Gel runs down toward the last joint of a robot that holds an ultrasound probe. This cap closes that joint round its turning output and helps to hold the reducer.

Datum: the wrist's end face, z = 0, with z toward the tool.

- Wrist: Ø70, with six M3 threads, 8 mm deep, on Ø60, the first at 30°.
- Reducer flange on that face: Ø66, 6 mm thick, with matching clearance holes. It must be clamped hard; the joint's peak torque is 11 N m.
- Turning output: Ø45, on the axis. Its shaft seal is 45 × 52 × 4.
- The tool flange turns from z = 16 onward.
- A lug 7 mm wide turns with the tool, from z = 20 and between R35.5 and R42.5. The cap needs a fixed mark at the top (+y) to read it against, inside R40.
- Ten a year.

A clamped joint needs one clear contact. The cap's recess is therefore a little shallower than the reducer's flange is thick: the cap bears on the flange, and its rim stays 0.2 mm off the wrist.

It is machined from 6061 and ends at z = 15, 1 mm short of the turning tool flange. The screws pass cap and flange together; their heads sit 5 mm deep, on 4 mm of metal. At peak torque each carries 11 / (6 × 0.030) = 61 N.

A Ø52 seat, 4 mm deep, takes the shaft seal flush, and the Ø47 bore behind it clears the output by 1 mm all round. The screws' counterbores come close to the seal: 0.9 mm of wall remains, and 0.4 mm at the chamfered mouth, which only has to hold the seal's rim.

The zero mark is a lug of the tool's own width, 2 mm proud of the Ø70 outline and blended in with R3.5 so that it wipes clean.

The model, in build123d:

```python
"""Wrist cap. Bears on the reducer's flange; its rim stays clear of the wrist."""

import math
from build123d import *

def polar(radius, angle, centre=(0, 0)):
    return (centre[0] + radius * math.cos(math.radians(angle)), centre[1] + radius * math.sin(math.radians(angle)))


def ring(count, circle, start=0, centre=(0, 0)):
    return [polar(circle / 2, start + k * 360 / count, centre) for k in range(count)]


CLEAR = {2.5: 2.9, 3: 3.4, 4: 4.5, 5: 5.5, 6: 6.6, 8: 9}
COUNTERBORE = {3: 6.2, 4: 8, 5: 9.5}
LEAD_IN = 0.5
R11_FLANGE = 66
R11_FLANGE_T = 6
R11_CIRCLE = 60
R11_OUT = 45
R11_SCREWS = ring(6, R11_CIRCLE, 30)
WRIST_D = 70
CAP_L = 15
SHAFT_SEAL = (R11_OUT, 52, 4)
LUG_W = 7
XY = Plane.XY
FOOTED = (Align.CENTER, Align.CENTER, Align.MIN)


def outline(chain, inset=0, z=0, least=0):
    """The face inside a chain of circles, drawn in by inset; outer corners keep the radius `least`."""
    lines = []
    for (x0, y0, r0), (x1, y1, r1) in zip(chain, chain[1:] + chain[:1]):
        angle = math.atan2(y1 - y0, x1 - x0) - math.acos((r0 - r1) / math.hypot(x1 - x0, y1 - y0))
        normal = Vector(math.cos(angle), math.sin(angle))
        lines.append((normal, normal.X * x0 + normal.Y * y0 + r0 - inset))
    arcs = []
    for k, (x, y, r) in enumerate(chain):
        (a, da), (b, db) = lines[k - 1], lines[k]
        radius, centre = (r - inset if r < 0 else max(r - inset, least) if r else 0), Vector(x, y, z)
        if radius != r - inset:
            cross = a.X * b.Y - a.Y * b.X
            centre = Vector(((da - radius) * b.Y - (db - radius) * a.Y) / cross, ((db - radius) * a.X - (da - radius) * b.X) / cross, z)
        arcs.append((centre + a * radius, Vector(-a.Y, a.X), centre + b * radius))
    edges = []
    for (start, way, end), following in zip(arcs, arcs[1:] + arcs[:1]):
        if (end - start).length > 1e-6:
            edges.append(Edge.make_tangent_arc(start, way, end))
        edges.append(Edge.make_line(end, following[0]))
    return Face(Wire(edges))


def oblong(x0, x1, y0, y1, radius=0):
    """The chain of a rectangle with round corners."""
    return [(x1 - radius, y0 + radius, radius), (x1 - radius, y1 - radius, radius), (x0 + radius, y1 - radius, radius), (x0 + radius, y0 + radius, radius)]


def disc(d, at=(0, 0)):
    return Face(Wire.make_circle(d / 2, Plane((*at, 0))))


def blended(face, radius):
    """A face with its hollow corners rounded."""
    return Face(face.outer_wire().offset_2d(radius).offset_2d(-radius))


def pad(face, z0, z1, plane=XY, mode=Mode.ADD):
    """Extrudes a sketch, or a chain, between two heights."""
    face = outline(face) if isinstance(face, list) else face
    extrude(plane.offset(z0).location * face, z1 - z0, dir=plane.z_dir, mode=mode)


def turn(profile, plane=XY, mode=Mode.ADD):
    """Revolves a profile of (diameter, z) about the plane's z."""
    face = Face(Wire.make_polygon([plane.from_local_coords((d / 2, 0, z)) for d, z in profile]))
    revolve(face, Axis(plane.origin, plane.z_dir), mode=mode)


def drill(points, d, z0, z1, plane=XY):
    with Locations(*[plane.location * Pos(x, y, min(z0, z1)) for x, y in points]):
        Cylinder(d / 2, abs(z1 - z0), align=FOOTED, mode=Mode.SUBTRACT)


def seat(d, mouth, end, at=(0, 0), plane=XY):
    """A bore with a lead-in at its mouth."""
    lead = math.copysign(LEAD_IN, end - mouth)
    turn([(0, mouth), (d + 2 * LEAD_IN, mouth), (d, mouth + lead), (d, end), (0, end)], Plane(plane.location * Pos(*at)), Mode.SUBTRACT)


def lug(radius, height):
    """The zero mark of the last joint."""
    return outline(oblong(-LUG_W / 2, LUG_W / 2, radius - height, radius))


_, seal_d, seal_l = SHAFT_SEAL
with BuildPart() as cap:
    pad(blended((disc(WRIST_D) + lug(WRIST_D / 2 + 2, 4)).face(), 3.5), 0.2, CAP_L)
    seat(R11_FLANGE + 0.04, 0.2, R11_FLANGE_T)
    drill([(0, 0)], R11_OUT + 2, 0, CAP_L)
    seat(seal_d, CAP_L, CAP_L - seal_l)
    drill(R11_SCREWS, CLEAR[3], 0, CAP_L)
    drill(R11_SCREWS, COUNTERBORE[3], CAP_L - 5, CAP_L)

result = cap.part
```
